Five a year are needed of an arch that joins the mouth of an open-topped cage to a tube above it, in sea water. Heights and radii are from the cage's axis, angles from its keel. The tube's flat underside is at 143 mm, held by two M6 screws 35 mm either side of centre, 20 mm along. Below, a 40 mm wide hoop of 134 mm outside radius ends at 126° each side; M6 screws enter it at 120°, 11 and 29 mm along. Two guide rails lie against radius 123 mm, each with an M5 screw from below at 135°, 11 mm along. A vehicle's 30 mm wide lug passes beneath, rolled up to 30° and reaching out to 128 mm. Foam floats beside the cage have a ledge at 109 mm height, starting 139 mm out; each lifts with up to 190 N. Take 1,025 N of hoisting load through the arch.

The lug decides the shape. Its 30° of roll plus half its width, atan(15 / 125) = 7°, asks for 37° of clear arch each side. The underside is therefore relieved to 133 mm radius over 38° each way, 5 mm beyond the lug's reach. The rails' screws at 135° still land on the full 123 mm radius.

That leaves 10 mm at the crown, the weakest section. With 512 N at each tube screw and the legs 81 mm further out, bending there is 512 × 81 / (40 × 10² / 6) = 62 MPa, well within 6061-T6.

The profile is constant over 40 mm, so it is milled from plate in one outline and then drilled. The legs wrap outside the hoop's ends. A 6 mm lip on each side reaches 165 mm out, 0.5 mm above the float's ledge. With all 190 N at its edge it sees 190 × 60 / (40 × 6² / 6) = 48 MPa, less the help of 8.5 mm fillets at its root.

The model, in FreeCAD:

```python
"""Throat saddle."""

from math import cos, radians, sin
import FreeCAD as App
import Part
from FreeCAD import Vector

SIDES = (-1, 1)
PITCH = {3: 0.5, 4: 0.7, 5: 0.8, 6: 1, 8: 1.25, 10: 1.5, 12: 1.75}
CLEAR = {3: 3.4, 4: 4.5, 5: 5.5, 6: 6.6, 8: 9}
CAGE_R = 123
CHANNEL_T = 3
HOOP_W = 40
HOOP_T = 8
CHANNEL_R = CAGE_R + CHANNEL_T
HOOP_R = CHANNEL_R + HOOP_T
HOOP_HOLE_X = (11, 29)
FUNNEL_SCREW_ANGLE = 135
SADDLE_HALF, SADDLE_FACE, SADDLE_ANGLE, SADDLE_LEG, SADDLE_REBATE, SADDLE_FILLET = 139, 146, 120, 108, 131, 8.5
SADDLE_SCREW_Y = 35
SADDLE_LIP_Y, SADDLE_LIP_T, SADDLE_LIP_PLAY = 165, 6, 0.5  # lips take the floats' lift
RELIEF_DEPTH, RELIEF_ARC = 10, 38  # where the guide rails flare, the vehicle may still pitch and roll: the throat saddle arches over all that its lug can reach
TUBE_Z = 143
FLOAT_NOTCH = (198, 109)
X_AXIS = Vector(1, 0, 0)


def polar(angle, r):
    return r * sin(radians(angle)), -r * cos(radians(angle))


def outward(x, angle, r):
    """A place on the cage whose Z points away from the cage's axis."""
    return App.Placement(Vector(x, *polar(angle, r)), App.Rotation(X_AXIS, angle + 180))


def inward(x, angle, r):
    return App.Placement(Vector(x, *polar(angle, r)), App.Rotation(X_AXIS, angle))


def drilled(body, places, d, depth, above=1):
    for place in places:
        bottom = place.multVec(Vector(0, 0, -depth))
        axis = place.Rotation.multVec(Vector(0, 0, 1))
        body = body.cut(Part.makeCylinder(d / 2, depth + above, bottom, axis))
    return body


def tapped(body, places, d, depth):
    """Blind: the core hole runs three pitches on."""
    body = drilled(body, places, d, depth)
    return drilled(body, places, d - PITCH[d], depth + 3 * PITCH[d])


SADDLE_LEG_HOLES = [outward(x, side * SADDLE_ANGLE, SADDLE_FACE) for x in HOOP_HOLE_X for side in SIDES]
SADDLE_HOLES = [App.Placement(Vector(HOOP_W / 2, side * SADDLE_SCREW_Y, TUBE_Z), App.Rotation()) for side in SIDES]
SADDLE_FUNNEL_HOLES = [inward(HOOP_HOLE_X[0], side * FUNNEL_SCREW_ANGLE, CAGE_R) for side in SIDES]


def arc(*points):
    return Part.Arc(*[Vector(0, y, z) for y, z in points]).toShape()


def line(*points):
    return Part.makePolygon([Vector(0, y, z) for y, z in points]).Edges


def saddle_section():
    """Arches over the bore, and takes the hoop's ends in a rebate of each leg.

    Returns the face and the corners to fillet."""
    def slope(z):
        return (SADDLE_FACE + z * cos(radians(SADDLE_ANGLE))) / sin(radians(SADDLE_ANGLE))

    heel = polar(SADDLE_LEG, HOOP_R)
    knee = (SADDLE_HALF * sin(radians(SADDLE_ANGLE)) - SADDLE_FACE) / cos(radians(SADDLE_ANGLE))
    under, over = (FLOAT_NOTCH[1] + SADDLE_LIP_PLAY + t for t in (0, SADDLE_LIP_T))
    lip = [(slope(over), over), (SADDLE_LIP_Y, over), (SADDLE_LIP_Y, under), (slope(under), under)]
    right = [(slope(TUBE_Z), TUBE_Z), *lip, (SADDLE_HALF, knee), (SADDLE_HALF, heel[1]), heel]
    left = [(-y, z) for y, z in reversed(right)]
    middle = (SADDLE_LEG + SADDLE_REBATE) / 2
    edges = [
        *line(*left, *right),
        arc(heel, polar(middle, HOOP_R), polar(SADDLE_REBATE, HOOP_R)),
        *line(polar(SADDLE_REBATE, HOOP_R), polar(SADDLE_REBATE, CAGE_R)),
        arc(polar(SADDLE_REBATE, CAGE_R), (0, CAGE_R), polar(-SADDLE_REBATE, CAGE_R)),
        *line(polar(-SADDLE_REBATE, CAGE_R), polar(-SADDLE_REBATE, HOOP_R)),
        arc(polar(-SADDLE_REBATE, HOOP_R), polar(-middle, HOOP_R), left[0]),
    ]
    corners = [(side * y, z) for y, z in (polar(SADDLE_REBATE, HOOP_R), *lip[::3]) for side in SIDES]
    return Part.Face(Part.Wire(edges)), corners


def relief_section():
    """A slot bent along the cage, round at both ends."""
    end = 180 - RELIEF_ARC
    inner, outer = CAGE_R - RELIEF_DEPTH, CAGE_R + RELIEF_DEPTH
    y, z = polar(end, CAGE_R)
    tip = (y - RELIEF_DEPTH * cos(radians(end)), z - RELIEF_DEPTH * sin(radians(end)))
    return Part.Face(Part.Wire([
        arc(polar(-end, outer), (0, outer), polar(end, outer)),
        arc(polar(end, outer), tip, polar(end, inner)),
        arc(polar(end, inner), (0, inner), polar(-end, inner)),
        arc(polar(-end, inner), (-tip[0], tip[1]), polar(-end, outer)),
    ]))


section, corners = saddle_section()
saddle = section.extrude(Vector(HOOP_W, 0, 0))
centres = [Vector(HOOP_W / 2, y, z) for y, z in corners]
saddle = saddle.makeFillet(
    SADDLE_FILLET,
    [e for e in saddle.Edges if any(e.CenterOfMass.distanceToPoint(c) < 0.01 for c in centres)],
)
saddle = saddle.cut(relief_section().extrude(Vector(HOOP_W, 0, 0)))  # the lug's way
saddle = drilled(saddle, SADDLE_LEG_HOLES, CLEAR[6], SADDLE_FACE - CHANNEL_R)
saddle = drilled(saddle, SADDLE_HOLES, 6, TUBE_Z - CAGE_R)
saddle = tapped(saddle, SADDLE_FUNNEL_HOLES, 5, 12)

result = saddle.removeSplitter()
Part.show(result)
```
